This plate closes a window in the rear wall of a laboratory balance's base and carries its serial connector. Heights are from the plate's seat, depths forward from its outer face, sideways from its middle, seen from behind.
- Seat: two M3 threads, 12 mm left and right, 8.7 mm deep.
- Window: 35 mm wide at its sill, 9 mm up; 37.3 mm wide at the rim, 42 mm up.
- Nine-pin D-sub, fitted from outside, centre 32.5 mm up: cut-out 13 mm high, 20.6 mm wide at mid-height, wider above, with 4-40 posts 25 mm apart.
- Power socket on a board behind: needs 10 mm width and 12 mm height, centred 8 mm right and 18 mm up.
- The board's edge lies 1.7 mm deep. A housing rib, 1.6 mm deep, backs the top edge when a plug is pushed on.
- Indoors, 15 to 25 °C, occasional splashes.
- 3,000 a year.

The plate has to cover a window, hold one connector and let another through. An L of 1.21 mm mild steel does this with one bend: a 14 mm foot takes the two screws and a 42 mm upright fills the window. Laser cutting needs no die at 3,000 a year, and powder coat keeps the steel from rusting.

The rib limits the thickness first, then the board's edge. 1.7 − 1.21 leaves about 0.5 mm of air. The rib stands some 0.4 mm behind the upright, so a pushed plug moves the plate's top edge only that far before the housing backs it.

At 38 mm wide, the plate laps the window by 1.5 mm a side at the sill and about 0.3 mm at the rim. The foot's 3.4 mm holes end 4.6 mm from the bend, so folding doesn't pull them oval. The two openings are 2 mm apart. The narrowest steel is 0.6 mm, between the D-sub's cut-out and its screw holes.

The model, in CadQuery:

```python
"""Port plate.

Seen from behind, x runs left from the plate's middle; y runs backward and z up. The seat is at z = 15, the outer face at y = 94.2.
PLATE_X and JACK_X are measured from the balance's middle.
"""

import cadquery as cq

SIDES = (-1, 1)
RIM_Z = 57
PLATE_X, PLATE_W, PLATE_Y, PLATE_T, PLATE_FOOT = 53, 38, 94.2, 1.21, 14
LUG_Z, PLATE_HOLES = 15, [(-12, 85.5), (12, 85.5)]
DSUB_Z, DSUB_PITCH, JACK_X, JACK_Z = 47.5, 25, 45, 34  # DE-9, and a 5.5 x 2.1 barrel socket


def make_blank_plate():
    out, t = PLATE_Y, PLATE_T
    plate = (
        cq.Workplane("YZ")
        .polyline([(out - PLATE_FOOT, LUG_Z), (out, LUG_Z), (out, RIM_Z), (out - t, RIM_Z), (out - t, LUG_Z + t), (out - PLATE_FOOT, LUG_Z + t)])
        .close()
        .extrude(PLATE_W / 2, both=True)
    )
    plate = plate.edges("|X and >Y and <Z").fillet(2 * t)
    plate = plate.edges(cq.selectors.NearestToPointSelector((0, out - t, LUG_Z + t))).fillet(t)
    holes = cq.Workplane("XY", origin=(0, 0, LUG_Z)).pushPoints(PLATE_HOLES).circle(3.4 / 2).extrude(2)
    return plate.cut(holes)


def dee(width, height):
    """The outline of a D-sub shell."""
    bottom, top = width / 2 - height * 0.09, width / 2 + height * 0.09
    return (
        cq.Sketch()
        .polygon([(bottom, -height / 2), (top, height / 2), (-top, height / 2), (-bottom, -height / 2), (bottom, -height / 2)])
        .vertices()
        .fillet(2)
    )


def port_openings():
    """What the openings remove, with x from the plate's middle. The DE-9 has the front-mounting cut-out of IEC 60807, 22.2 x 13."""
    face = cq.Workplane("XZ", origin=(0, PLATE_Y, 0))
    shell = cq.Workplane("XZ", origin=(0, PLATE_Y, DSUB_Z)).placeSketch(dee(20.6, 13)).extrude(PLATE_T)
    jack = face.moveTo(JACK_X - PLATE_X, JACK_Z - 1).rect(10, 12).extrude(PLATE_T)
    screws = face.pushPoints([(s * DSUB_PITCH / 2, DSUB_Z) for s in SIDES]).circle(1.55).extrude(PLATE_T)
    return shell, jack, screws


result = make_blank_plate()
for opening in port_openings():
    result = result.cut(opening)
```
